Datum: middle of the jaw, along the pin's axis, in mm.
- The axle on which one gripper jaw swings 90°.
- Jaw: steel, 11.9 wide, bore Ø4.5; the pin must turn with it.
- Bushes: PTFE-lined bronze, bore Ø4, from 6 to 14 on either side.
- Either end may carry a small switch flag on an M2.5 screw. The flag at the front must clear the wall, which ends at 14; at the rear the pin itself may not stand out past 14.
- Load: up to 1,460 N across the pin at the jaw, shared by both bushes.
- Chips and coolant mist.
- Quantity: 1,200 a year, two per gripper.

Each bush takes 730 N. If that acts at mid-bush, 4.15 mm from the shoulder, the Ø3.96 journal sees about 500 MPa in bending. That calls for hardened steel, so the pin is 42CrMo4, turned, hardened and tempered, then ground all along. The ground surface also spares the bushes' lining.

The middle is thicker, Ø4.514 over 11.7 mm, and presses into the jaw 0.014 tight. The step has two uses: the slim journals pass through the jaw's bore without scraping, and the bushes shut the thick part in, so the pin cannot wander out even if the press fit slackens.

The pin runs from 14 at the rear to 15 at the front, where it stands 1 mm proud for a flag. Each end is tapped M2.5, 4 deep. The drilling stops at about 6 mm, well short of the shoulder, where the bending is greatest and the pin is solid.

The part in CadQuery (millimetres):

```python
"""Pivot pin. Pressed into its jaw, it turns in the bushes. Origin: middle of the jaw."""

from math import radians, tan
import cadquery as cq

BODY_D = 28
BLOCK_D = 12
PIVOT_D = 4
PIVOT_PROUD = 1
PIVOT_HUB_D, PIVOT_PRESS = 4.5, 0.014       # the pin's middle, which the bushes shut in
FLAG_THREAD = dict(     # in the pivots' ends, for switch flags. Depths count from the face.
    d=2.5,              # finished diameter
    depth=4,            # of that diameter
    pilot=2.05,         # drill under a thread or a reamer
    drilled=5.5,        # depth of the pilot
    pitch=0.45,         # of a thread
    lead=0.15,          # chamfer at the mouth
    point=140,          # of the drill
)
MOVING_W = BLOCK_D - 0.1            # the jaw's width, 0.1 less than the gap it swings in


def half_section(points):
    """The (radius, z) outline of a turned piece, ready to revolve about Z."""
    return cq.Workplane("XZ").polyline(points).close()


def drill(hole):
    """The cutter for a threaded hole, its mouth at the origin, running down -Z."""
    r, core = hole["d"] / 2, hole["pilot"] / 2
    depth, bottom, lead = hole["depth"], hole["drilled"], hole["lead"]
    tip = round(core / tan(radians(hole["point"] / 2)), 3)
    return half_section([
        (0, 0), (r + lead, 0), (r, -lead), (r, -depth),
        (core, -depth), (core, -bottom), (0, -bottom - tip),
    ]).revolve(360, (0, 0), (0, 1))


def bar_outline(d, z0, z1, edge):
    """The outside of a round from z0 up to z1, chamfered at both ends."""
    return [(d / 2 - edge, z0), (d / 2, z0 + edge), (d / 2, z1 - edge), (d / 2 - edge, z1)]


JOURNAL_D = PIVOT_D - 0.04
PIVOT_FROM, PIVOT_TO, PIVOT_SHOULDER, PIVOT_EDGE = -BODY_D / 2, BODY_D / 2 + PIVOT_PROUD, MOVING_W / 2 - 0.1, 0.15
PIVOT_JOURNAL = bar_outline(JOURNAL_D, PIVOT_FROM, PIVOT_TO, PIVOT_EDGE)
PIVOT_OUTLINE = [*PIVOT_JOURNAL[:2], (JOURNAL_D / 2, -PIVOT_SHOULDER), *bar_outline(PIVOT_HUB_D + PIVOT_PRESS, -PIVOT_SHOULDER, PIVOT_SHOULDER, PIVOT_EDGE),
                 (JOURNAL_D / 2, PIVOT_SHOULDER), *PIVOT_JOURNAL[2:]]

flag_hole = drill(FLAG_THREAD)

pin = (
    half_section([(0, PIVOT_FROM), *PIVOT_OUTLINE, (0, PIVOT_TO)])
    .revolve(360, (0, 0), (0, 1))
    .cut(flag_hole.translate((0, 0, PIVOT_TO)))
    .cut(flag_hole.rotate((0, 0, 0), (1, 0, 0), 180).translate((0, 0, PIVOT_FROM)))
)

result = pin
```
